Inside a robot's forearm, a ball bearing 6011 (55 × 90 × 18 mm) sits flush in the face of a cast aluminium bridge. The bridge is 124 mm high and 24 mm thick. The bearing locates a drive tube 55 mm across, which carries no working thrust but must not wander. Keep the bearing's outer ring in its bore. A circlip 65 mm across turns with the tube just outside the bearing, and a toothed pulley with a flange of 117 mm turns 9 mm in front of the bridge's face. The room is dry and closed. Yearly need: 300.

With no thrust to carry, a flat plate is enough, and the 9 mm in front of the pulley decides its thickness. At 3 mm, with button heads of 3.3 mm on top, it leaves 2.7 mm to the turning flange. Ordinary M6 cap heads, 6 mm high, would touch it.

The bore is 82 mm. It overlaps the outer ring by 4 mm all round, and stays 8.5 mm clear of the circlip.

Four M6 screws sit on a 108 mm circle, which leaves 6 mm of aluminium between their threads and the bearing's bore. The outside is 122 mm, just within the bridge's height. Mild steel sheet, cut by laser and zinc plated, needs no further work.

The model, in FreeCAD:

```python
"""Bearing retainer."""

import math
import FreeCAD as App
import Part
from FreeCAD import Vector

CLEARANCE = {3: 3.4, 4: 4.5, 5: 5.5, 6: 6.6, 8: 9, 10: 11, 12: 13.5, 16: 17.5, 20: 22, 24: 25}  # ISO 273


def polar(r, angle):
    return r * math.cos(math.radians(angle)), r * math.sin(math.radians(angle))


def circle_of(count, d, start=0):
    return [polar(d / 2, start + 360 * k / count) for k in range(count)]


t = 3
holes = [(0, 0, 82)] + [(*p, CLEARANCE[6]) for p in circle_of(4, 108, 45)]

sheet = Part.makeCylinder(122 / 2, t)
piece = sheet.cut([Part.makeCylinder(d / 2, t + 2, Vector(x, y, -1)) for x, y, d in holes])

result = piece
Part.show(result)
```
